This housing straddles a robot's wrist, tilts about its axis and carries the tool's reducer underneath. Origin on the pitch axis (y); z up.

- Wrist: a 126 mm barrel from y −54 to 72. Its 100 mm neck leaves rearward, at most 27° below level.
- Pitch reducer: face at y 105, pilot 146 × 20, sixteen M8 on 171, first at 11.25°.
- Far side: bearing 90 × 18 at y −72 to −90, then, inboard, a seal 85 × 8.
- Spur gears: 124 and 88 mm across, y −94 to −108, the smaller 102 below the axis; cover at y −112.
- Lower shaft's sleeve: 55 mm, flange 84 seated at y −74, four M5 on 72.
- Tool reducer: face at z −160, pilot 110 × 16, four M12 at (±66, ±66).
- Mitre gears: one on the lower shaft, one on the tool reducer's input, each 51 mm across and 16 to 38 from where their axes cross, at z −102.
- Torque arm of the feed-through under the tool reducer: a bracket 80 wide on the face at y 105, up to z −119, with two M6 at x ±28, z −131.

Peak torques: 1.5 kN m about y, 1.0 about z. Payload 140 kg. It must be light and hold grease. 600 yearly.

Two cheeks on a block make a fork round the wrist, so the load hangs between two supports. The shape is hollow, with passages between its chambers, and must be light: A356-T6, sand-cast in a core package and machined mainly from three sides.

The cheek toward the reducer is a 30 mm wall. Its sixteen bolts share 1.5 kN m at 1.1 kN each. The other cheek is 48 thick and is itself the gearcase, open outward, with two round chambers that meet. Both narrow to a waist of 128 mm and flare into a block 164 wide, which gives the tool reducer's bolts their ground.

The block's roof falls away at about 40° to front and rear, so the neck clears it at 27° below level. A cored pocket in the block keeps its walls even and stores grease, and two 20 mm passages join it to the spur gears.

The lower shaft's cored bore ends at y 74, because the pitch reducer's two lowest bolt holes lie across its rim and reach y 77.5. That leaves 3.5 mm of metal beyond the drill's point; a core that ran on to y 84 would open both holes, and let grease out along their threads. The grease outlet, at z −107 in the same cheek, opens into the pocket, which runs to y 82.

The model, in FreeCAD:

```python
"""Tilting housing."""

import math

import FreeCAD as App
import Part
from FreeCAD import Vector

X, Y, Z = Vector(1, 0, 0), Vector(0, 1, 0), Vector(0, 0, 1)
STOCK = 4  # machining stock on castings; this one's outer faces have 3
LEAD_IN = 0.5  # chamfer on seats, spigots and shaft ends
PITCH = {3: 0.5, 4: 0.7, 5: 0.8, 6: 1, 8: 1.25, 10: 1.5, 12: 1.75, 16: 2, 20: 2.5}
FLOAT = 0.5  # room at each side of a bearing ring that slides in its seat


def ring(centre, d, angles):
    """Points on a bolt circle round y, at the given angles."""
    return [centre + Vector(math.cos(math.radians(a)), 0, math.sin(math.radians(a))) * (d / 2) for a in angles]


def grid(xs, ys, zs):
    return [Vector(x, y, z) for x in xs for y in ys for z in zs]


def both(size):
    return -size, size


FLANGE_DOWN = 215
ANGLE_THICK = 4.76
RIGHT_CHEEK, LEFT_CHEEK, RIGHT_CHEEK_R, LEFT_CHEEK_R = (-112, -64), (75, 105), 80, 97
BLOCK_HALF, BLOCK_UNDER, BLOCK_EDGE, GEAR_FLOOR = 82, -160, -125, -90
WAIST_HALF, WAIST_AT = 64, -98
UPPER_TEETH = 60
LOWER_TEETH = 42
LOWER_SHAFT = -UPPER_TEETH - LOWER_TEETH  # the gears have module 2
LOWER_SLEEVE_SEAT = 74
CHEEK_GREASE = Vector(0, LEFT_CHEEK[1], -107)
TORQUE_ARM_AT = -FLANGE_DOWN + 14 + 26 / 2


def flip(arc):
    """The same arc on the other side of x = 0, run the other way."""
    return [Vector(-p.x, p.y, p.z) for p in reversed(arc)]


def bend(centre, a, b):
    """The short arc round a centre from a to b."""
    return [a, centre + (a + b - centre * 2).normalize() * (a - centre).Length, b]


def corner(before, point, after, r):
    """The arc that rounds a corner, or the corner itself."""
    if not r:
        return [point]
    a, b = (before - point).normalize(), (after - point).normalize()
    half = a.getAngle(b) / 2
    return [point + a * (r / math.tan(half)), point + (a + b).normalize() * (r / math.sin(half) - r), point + b * (r / math.tan(half))]


def outline(arcs):
    """A closed face through arcs and points, with lines between them."""
    edges = []
    for k, arc in enumerate(arcs):
        if (arcs[k - 1][-1] - arc[0]).Length > 1e-6:
            edges.append(Part.LineSegment(arcs[k - 1][-1], arc[0]).toShape())
        if len(arc) > 1:
            edges.append(Part.Arc(*arc).toShape())
    return Part.Face(Part.Wire(edges))


def rounded(corners):
    """A closed outline through (x, z, radius) corners."""
    points = [Vector(x, 0, z) for x, z, r in corners]
    return outline([corner(points[k - 1], p, points[(k + 1) % len(points)], corners[k][2]) for k, p in enumerate(points)])


def prism(face, start, end):
    """Extrudes an outline along y, from start to end."""
    return face.translated(Y * start).extrude(Y * (end - start))


def cheek_outline(radius, under):
    """A round head on a waist that flares into the square foot."""
    foot, edge = Vector(BLOCK_HALF, 0, under), Vector(BLOCK_HALF, 0, BLOCK_EDGE + 5)
    waist, top = Vector(WAIST_HALF, 0, WAIST_AT), Vector(WAIST_HALF, 0, 0)
    neck = Vector(WAIST_HALF + 25, 0, -math.sqrt((radius + 25) ** 2 - (WAIST_HALF + 25) ** 2))
    flank = [
        [foot],
        corner(foot, edge, waist, 10),
        corner(edge, waist, top, 25),
        bend(neck, neck - X * 25, neck * (radius / (radius + 25))),
    ]
    other = [flip(arc) for arc in reversed(flank)]
    return outline(flank + [[flank[-1][-1], Vector(0, 0, radius), other[0][0]]] + other)


def cheek(side, radius, inner, outer):
    """A cheek of the tilting housing; the reducer's side has its outer edge rounded too."""
    end = outer + 3 * side
    wall = prism(cheek_outline(radius, BLOCK_UNDER - 3), inner, end)
    for y, size in ((inner, 5), (end, 8))[:1 + (side > 0)]:
        rim = [e for e in wall.Edges if abs(e.CenterOfMass.y - y) < 0.001 and e.CenterOfMass.z > BLOCK_UNDER]
        wall = wall.makeFillet(size, rim)
    return wall


def gear_chamber():
    """Two round rooms, with the corners between them rounded."""
    upper, lower, r = 66, 48, 10
    shaft = Vector(0, 0, LOWER_SHAFT)
    z = (LOWER_SHAFT ** 2 + (upper + r) ** 2 - (lower + r) ** 2) / (2 * LOWER_SHAFT)
    centre = Vector(math.sqrt((upper + r) ** 2 - z ** 2), 0, z)
    a = shaft + (centre - shaft) * (lower / (lower + r))
    b = centre * (upper / (upper + r))
    right = bend(centre, a, b)
    left = flip(right)
    return outline([right, [b, Vector(0, 0, upper), left[0]], left, [left[-1], shaft - Z * lower, a]])


def tilting_housing_casting():
    under = BLOCK_UNDER - 3
    left = cheek(1, LEFT_CHEEK_R, *LEFT_CHEEK)
    right = cheek(-1, RIGHT_CHEEK_R, *RIGHT_CHEEK[::-1])
    # the block slopes away under the wrist's neck
    block = prism(rounded([(-BLOCK_HALF, under, 0), (BLOCK_HALF, under, 0), (BLOCK_HALF, BLOCK_EDGE, 8), (0, -55, 36), (-BLOCK_HALF, BLOCK_EDGE, 8)]),
                  LEFT_CHEEK[0] + 10, RIGHT_CHEEK[1] - 10)
    housing = left.fuse([right, block]).removeSplitter()

    # the edges along which the block meets the cheeks
    meeting = []
    for e in housing.Edges:
        middle = e.valueAt((e.FirstParameter + e.LastParameter) / 2)
        if middle.z > BLOCK_EDGE and e.BoundBox.YLength < 10 and Part.Vertex(middle).distToShape(block)[0] < 0.01:
            meeting.append(e)
    housing = housing.makeFillet(2, meeting)

    # a rib beside the gear cheek
    rib = prism(rounded([(32, -130, 0), (78, -130, 0), (66, -62, 8), (32, -62, 4)]), -36, -48)
    housing = housing.fuse(rib).removeSplitter()

    cores = [
        prism(gear_chamber(), GEAR_FLOOR, GEAR_FLOOR - 40),  # for the spur gears
        Part.makeCylinder(39, 100, Vector(0, 0, 0), -Y),
        Part.makeCylinder(69, 50, Vector(0, LEFT_CHEEK[0] - 1, 0), Y),
        Part.makeCylinder(23.5, 174, Vector(0, -100, LOWER_SHAFT), Y),  # ends short of the pitch reducer's lowest bolt holes, to hold the grease
        prism(rounded([(-48, -136, 15), (48, -136, 15), (48, -104, 15), (-48, -104, 15)]), -8, 82),  # grease room, which keeps the walls even
    ]
    for x in both(45):  # grease passes here from the spur gears to the mitre gears
        cores.append(Part.makeCylinder(10, 116, Vector(x, 20, -123), -Y))
    cores.append(Part.makeCylinder(51, 16, Vector(0, 0, under), Z))
    cores.append(Part.makeCylinder(25, 54, Vector(0, 0, under), Z))
    for core in cores:
        housing = housing.cut(core)
    return housing.removeSplitter()


def step(point, out, d, depth):
    """A plain seat; out looks out of the metal."""
    return [Part.makeCylinder(d / 2, depth + 1, point - out * depth, out)]


def bore(point, out, d, depth):
    """A seat with lead-in."""
    return step(point, out, d, depth) + [Part.makeCone(d / 2, d / 2 + LEAD_IN, LEAD_IN, point - out * LEAD_IN, out)]


def hole(point, out, d, depth, core, past):
    """A finished hole, with the core drill's hole of radius core going past its end."""
    floor = point - out * (depth + past)
    return step(point, out, d, depth) + [
        Part.makeCylinder(core, past + 1, floor, out),
        Part.makeCone(0, core, 0.6 * core, floor - out * (0.6 * core), out),
    ]


def tap(points, out, d, depth, pitch=0):
    pitch = pitch or PITCH[d]
    return [tool for p in points for tool in hole(p, out, d, depth, d / 2 - pitch / 2, 2 * pitch)]


def tapped(d, length, grip, points, out):
    """Tapped holes for the socket screws of one joint."""
    return tap(points, out, d, math.ceil(length - grip + 2 * PITCH[d]))


def zero_mark(point, out):
    """A reamed hole for one pin of the mastering gauge. Its other pin enters a like hole in the wrist or the tool flange, when the axis between the two stands at zero."""
    return hole(point, out, 6, 8, 6 / 2 - 0.03, 1)


over = STOCK + 0.5
faces = [
    Part.makeBox(2 * BLOCK_HALF + 4, 232, over, Vector(-BLOCK_HALF - 2, -3 - 116, BLOCK_UNDER - over)),
    Part.makeBox(200, over, 268, Vector(-100, LEFT_CHEEK[1], -33 - 134)),
    Part.makeBox(170, over, 250, Vector(-85, RIGHT_CHEEK[0] - over, -42 - 125)),
]

cuts = []
cuts += bore(Vector(0, 0, BLOCK_UNDER), -Z, 110, 17)
cuts += step(Vector(0, 0, BLOCK_UNDER + 17), -Z, 58, 32)
cuts += tapped(12, 45, 18, grid(both(66), both(66), [BLOCK_UNDER]), -Z)

cuts += bore(Vector(0, LEFT_CHEEK[1], 0), Y, 146, 31)
cuts += tapped(8, 40, 20, ring(Vector(0, LEFT_CHEEK[1], 0), 171, [11.25 + 22.5 * k for k in range(16)]), Y)
cuts += tap([CHEEK_GREASE], Y, 10, 24, 1)

cuts += step(Vector(0, GEAR_FLOOR, 0), -Y, 90, 18 + FLOAT)
cuts += step(Vector(0, GEAR_FLOOR + 18, 0), -Y, 85, 9)
cuts += step(Vector(0, GEAR_FLOOR, LOWER_SHAFT), -Y, 86, -GEAR_FLOOR - LOWER_SLEEVE_SEAT)
cuts += step(Vector(0, -LOWER_SLEEVE_SEAT, LOWER_SHAFT), -Y, 55, 62)
cuts += tapped(5, 16, 6, ring(Vector(0, -LOWER_SLEEVE_SEAT, LOWER_SHAFT), 72, (0, 180, 240, 300)), -Y)
cuts += tapped(5, 16, 4, ring(Vector(0, RIGHT_CHEEK[0], 0), 146, (0, 60, 120, 180))
               + grid(both(53), [RIGHT_CHEEK[0]], [-72]) + grid(both(66), [RIGHT_CHEEK[0]], [-146]), -Y)

cuts += tapped(6, 16, ANGLE_THICK, grid(both(28), [LEFT_CHEEK[1]], [TORQUE_ARM_AT + 57]), Y)
cuts += zero_mark(Vector(0, -78, RIGHT_CHEEK_R), Z)
cuts += zero_mark(Vector(BLOCK_HALF, 0, -148), X)

casting = tilting_housing_casting()
piece = casting.cut(faces).cut(cuts)

result = piece.removeSplitter()
Part.show(result)
```
